This collar presses on the top of a fork's main spring and moves down to preload it. Heights are from the flange of the adjusting screw, which it touches at zero preload.

- Screw: M8 x 1.25, left-hand, steel, greased. A clip 34 mm below the flange ends the travel after 10 mm.
- Guide: a skirt above, 21.6 mm bore, with two opposed grooves 25 mm across and 3.7 mm wide. It ends 14 mm below the datum. The collar must never turn out of it.
- Spring: 26 mm outside, 17 mm inside, its end 20 mm below the datum at zero preload. It must be centred.
- A soft liner of 27.2 mm bore surrounds the spring's end and must not be scratched.
- Thrust up to 1,067 N; 1.2 N·m when the screw is forced against its stop.
- Quantity: 30,000 a year.

Nylon with 30% glass runs well on greased steel and can carry both the fins and the thread. The collar is injection moulded with a plain bore, and the left-hand M8 thread is cut through its 24 mm afterwards.

The body is 15.6 mm across, with two fins 3 mm wide and 24.2 mm over their tips. The fins run 16.5 mm down from the top, so 4 mm stays in the grooves at full preload. Forced to 1.2 N·m there, each fin carries about 52 N, roughly 11 MPa on its flank.

The spring bears on a flange 26.6 mm across and 3.5 mm thick. Bending at its root is about 31 MPa under 1,067 N, which the material carries easily. A 4 mm spigot below centres the coil.

The flange has a flat 12.5 mm from the axis for the gate, so that its stub stays off the liner.

The model, in FreeCAD:

```python
"""Spring collar.

Z points up from the tip of the spigot; the brief's datum, the screw's flange, is at z = 24 at zero preload.
"""

import FreeCAD as App
import Part
from FreeCAD import Vector
from math import atan2, cos, degrees, radians, sin, sqrt, tan

KEY_W = 3
KEY_D = 25
SCREW_M = 8
COLLAR_L, COLLAR_D, COLLAR_FLANGE_H, COLLAR_SPIGOT = 24, 15.6, 3.5, 4
SEAT_D = 26.6
GATE_X = SEAT_D / 2 - 0.8  # the flange is gated on a flat, so that the vestige stays off the liner

Z_AXIS = Vector(0, 0, 1)


def barrel(d, z0, z1, draft=0):
    """A round that is d across at z0 and narrows toward z1 by its draft."""
    end_r = d / 2 - abs(z1 - z0) * tan(radians(draft))
    return Part.makeCone(d / 2, end_r, abs(z1 - z0), Vector(0, 0, z0), Vector(0, 0, z1 - z0))


def polygon_face(*points):
    return Part.Face(Part.makePolygon(list(points) + [points[0]]))


def coil_flange(z, thickness):
    """The flange that an end of the coil bears on, with the flat for its gate."""
    top = z + thickness
    inset = thickness * tan(radians(1))
    outside = polygon_face(
        Vector(GATE_X, -SEAT_D, z),
        Vector(SEAT_D, -SEAT_D, z),
        Vector(SEAT_D, -SEAT_D, top),
        Vector(GATE_X - inset, -SEAT_D, top),
    ).extrude(Vector(0, 2 * SEAT_D, 0))
    return barrel(SEAT_D, z, top, 1).cut(outside)


def cap(sides, z):
    """The flat face that closes the sides at height z; the sides come in order around it."""
    edges = [
        edge
        for face in sides
        for edge in face.Edges
        if not edge.Degenerated and all(abs(v.Z - z) < 1e-6 for v in edge.Vertexes)
    ]
    return Part.Face(Part.Wire(edges))


def keyed_barrel(z0, z1, draft):
    """The round with a key on either side, drafted from z0 to z1.

    The draft opens a small cone in each inner corner between round and key.
    """
    inset = (z1 - z0) * tan(radians(draft))
    r = COLLAR_D / 2
    y = KEY_W / 2
    x = sqrt(r**2 - y**2)
    tip = (KEY_D - 0.8) / 2
    angle = atan2(y, x)
    round_x, round_y = (r - inset) * cos(angle), (r - inset) * sin(angle)

    # inner corners of one key, and its tip
    left, right = Vector(x, y, z0), Vector(x, -y, z0)
    left_top, right_top = Vector(x, y - inset, z1), Vector(x, inset - y, z1)
    tip_left, tip_right = Vector(tip, y, z0), Vector(tip, -y, z0)
    tip_left_top = Vector(tip - inset, y - inset, z1)
    tip_right_top = Vector(tip - inset, inset - y, z1)

    slope = Part.makeLine(left, Vector(round_x, round_y, z1))
    corner_angle = 90 - degrees(angle)
    half = [
        slope.revolve(Vector(0, 0, 0), Z_AXIS, 180 - 2 * degrees(angle)),
        slope.revolve(left, Z_AXIS, corner_angle),
        polygon_face(left, left_top, tip_left_top, tip_left),
        polygon_face(tip_left, tip_left_top, tip_right_top, tip_right),
        polygon_face(tip_right, tip_right_top, right_top, right),
        Part.makeLine(right, right_top).revolve(right, Z_AXIS, corner_angle),
    ]
    sides = half + [face.rotated(Vector(0, 0, 0), Z_AXIS, 180) for face in half]
    return Part.makeSolid(Part.makeShell(sides + [cap(sides, z0), cap(sides, z1)]))


def collar_blank():
    flange = COLLAR_SPIGOT + COLLAR_FLANGE_H
    keyed = keyed_barrel(flange, COLLAR_L, 0.6)
    return (
        barrel(COLLAR_D + 0.8, COLLAR_SPIGOT, 0, 3)
        .fuse(coil_flange(COLLAR_SPIGOT, COLLAR_FLANGE_H))
        .fuse(keyed)
        .removeSplitter()
    )


blank = collar_blank()
collar = blank.cut(Part.makeCylinder(SCREW_M / 2, COLLAR_L))

result = collar
Part.show(result)
```
